Under a bench instrument lies a ring-shaped circuit board with 230 V on it. This part keeps fingers away from it when the instrument is tipped or lifted.
- Mounting face: a cast ring rib, 12 mm above the bench, with six M4 threads at radius 203, every 65° from −162.5°, counted from the front.
- The board spans radii 115 to 197. Its lower face is 15.4 mm above the mounting face.
- Feet 30 mm across stand at radius 280.
- A test finger pressing with 10 N anywhere must not reach the board.
- Spilled water may run along the underside.
- 200 needed a year.

A plain disc does this job: 420 across, so it laps 7 past the screw circle and still clears the feet by 55. It is laser cut from 1 mm 5052-H32, which resists water without paint and needs no tool.

The thickness follows from the finger test. Taken as a plate resting on its rim at radius 203, it gives about 3 mm at the centre under 10 N, against 15.4 to the board. Six 4.5 mm holes take the M4 screws. Disc and button heads together stay within the 12 mm above the bench.

The part in build123d (millimetres):

```python
"""Base cover."""

import math
from build123d import *

CLEAR = {2.5: 2.9, 3: 3.4, 4: 4.5, 5: 5.5, 6: 6.6}
RIM_WALL = 6
BASE_REAR = 225
RING_R = 203
COVER_T, COVER_ANGLES = 1, (-162.5, -97.5, -32.5, 32.5, 97.5, 162.5)


def polar(radius, angle):
    """A point on the floor plan; angles count from the front, toward the right."""
    return radius * math.sin(math.radians(angle)), -radius * math.cos(math.radians(angle))


COVER_SCREWS = [polar(RING_R, a) for a in COVER_ANGLES]

with BuildPart() as cover:
    with BuildSketch():
        Circle(RING_R + 7)
        with Locations((0, BASE_REAR - RIM_WALL)):
            Rectangle(2 * RING_R, RING_R, align=(Align.CENTER, Align.MIN), mode=Mode.SUBTRACT)
        with Locations(*COVER_SCREWS):
            Circle(CLEAR[4] / 2, mode=Mode.SUBTRACT)
    extrude(amount=COVER_T)

result = cover.part
```
